Inside a robot's elbow, this body holds a motor and a hollow reducer in mesh. Datum: the ledge at the bottom of a 164 mm housing bore, and its axis. The ledge has seven M5 threads on a 153 mm circle, at 45 degree steps, the lowest missing. The motor seats from behind on the ledge's plane, 48 mm below the axis: pilot 50 by 3 mm, four M5 on 70 mm; its 30 mm pinion and end screw reach 35 mm forward. The reducer seats 42 mm forward: flange 142 mm, pilot 122 by 6 mm with an O-ring 3 mm in, twelve M5 on 132 mm. Its 70 mm gear, with screw heads, turns between 16 and 29 mm. A rotating 30 mm cable tube passes through and must be sealed against grease. An M5 cable post stands behind, 26 mm above the axis. Loads: 100 N m twist, 240 N m tilt. 300 yearly.

Nearly every surface is round about one axis, so I turn the case from 6061-T6, light for a piece carried at the elbow, and mill the motor's seat afterwards. The outside slides into the housing bore. Inside, a 122 mm register takes the reducer and a 76 mm chamber clears the gear by 3 mm. The floor is 15 mm thick, with a 40 mm seat for a lip seal and a 32 mm hole round the tube. The pinion's room, 34 mm across, cuts into the register's wall, so it stops 36 mm from the ledge and leaves the O-ring an unbroken surface. Seven long screws pass right through beside the reducer's flange, with 1.25 mm between heads and flange. Tilting loads the worst one with about 0.9 kN and twist adds 190 N, modest for M5. The motor has no O-ring, so flange sealant must close its face. The post's thread is blind, so grease stays in.

The part in CadQuery (millimetres):

```python
"""Gear case. Its origin lies on the ledge's plane and the bore's axis, its Z forward and its Y up."""

import math
import cadquery as cq

PITCH = {5: 0.8}
CLEARANCE = {5: 5.5}


def face(way, x=0, y=0, z=0):
    """The plane through a point that looks that way."""
    return cq.Plane(origin=(x, y, z), xDir=(1, 0, 0), normal=(0, 0, -1 if way == "-Z" else 1))


def polar(radius, angle):
    return radius * math.cos(math.radians(angle)), radius * math.sin(math.radians(angle))


def ring(circle, count, first=0):
    return [polar(circle / 2, first + 360 * k / count) for k in range(count)]


def tapped(on, spots, size, depth):
    """Blind tapped holes: thread, drill and the drill's point."""
    drill = size - PITCH[size]
    drilled = depth + 2.5 * PITCH[size]
    hole = (
        cq.Workplane("XZ")
        .polyline([
            (0, 0),
            (size / 2, 0),
            (size / 2, -depth),
            (drill / 2, -depth),
            (drill / 2, -drilled),
            (0, -drilled - 0.3 * drill),
        ])
        .close()
        .revolve(360, (0, 0, 0), (0, 1, 0))
        .val()
    )
    return cq.Workplane(on).pushPoints(spots).eachpoint(lambda loc: hole.moved(loc), True)


SLIP = 0.03
LEAD_IN = 0.5
EDGE = 0.5
CENTRE = [(0, 0)]
MOTOR_PILOT = 50
MOTOR_PILOT_H = 4
GEAR_PILOT = (122, 6)
ROLL_MODULE, ROLL_TEETH = 1, (28, 68)
ROLL_CENTRES = ROLL_MODULE * sum(ROLL_TEETH) / 2
CASE_D = 164
CASE_T = 42
CASE_FLOOR = 15
ROLL_TUBE_D = 30
ROLL_SEAL = (30, 40, 5)
CASE_SPOTS = [polar(76.5, angle) for angle in range(-45, 226, 45)]
ROLL_PAD = face("-Z", 0, -ROLL_CENTRES)

outer_r = (CASE_D - SLIP) / 2
seal_r = ROLL_SEAL[1] / 2
tube_r = (ROLL_TUBE_D + 2) / 2
room_r = 76 / 2
room_top = CASE_T - GEAR_PILOT[1] - 1
pilot_r = GEAR_PILOT[0] / 2

# (radius, z) along the outside, then down the bore
case = (
    cq.Workplane("XZ")
    .polyline([
        (outer_r - EDGE, 0),
        (outer_r, EDGE),
        (outer_r, CASE_T - EDGE),
        (outer_r - EDGE, CASE_T),
        (pilot_r + EDGE, CASE_T),
        (pilot_r, CASE_T - EDGE),
        (pilot_r, room_top),
        (room_r + EDGE, room_top),
        (room_r, room_top - EDGE),
        (room_r, CASE_FLOOR),
        (tube_r + EDGE, CASE_FLOOR),
        (tube_r, CASE_FLOOR - EDGE),
        (tube_r, ROLL_SEAL[2] + EDGE),
        (tube_r + EDGE, ROLL_SEAL[2]),
        (seal_r, ROLL_SEAL[2]),
        (seal_r, EDGE),
        (seal_r + EDGE, 0),
    ])
    .close()
    .revolve(360, (0, 0, 0), (0, 1, 0))
)

motor_seat = (
    cq.Workplane("XZ", origin=(0, -ROLL_CENTRES, 0))
    .polyline([
        (0, 0),
        (MOTOR_PILOT / 2 + LEAD_IN, 0),
        (MOTOR_PILOT / 2, LEAD_IN),
        (MOTOR_PILOT / 2, MOTOR_PILOT_H),
        (0, MOTOR_PILOT_H),
    ])
    .close()
    .revolve(360, (0, 0, 0), (0, 1, 0))
)

# the pinion's room ends short of the reducer's O-ring
pinion_room = (
    cq.Workplane("XY", origin=(0, -ROLL_CENTRES, MOTOR_PILOT_H))
    .circle(34 / 2)
    .extrude(CASE_T - GEAR_PILOT[1] - MOTOR_PILOT_H)
)

case_bolts = cq.Workplane("XY").pushPoints(CASE_SPOTS).circle(CLEARANCE[5] / 2).extrude(CASE_T)

result = (
    case
    .cut(motor_seat)
    .cut(pinion_room)
    .cut(tapped(face("+Z", z=CASE_T), ring(132, 12, 15), 5, 11))
    .cut(tapped(ROLL_PAD, ring(70, 4, 45), 5, 10.5))
    .cut(tapped(face("-Z", 0, 26), CENTRE, 5, 9))
    .cut(case_bolts)
)
```
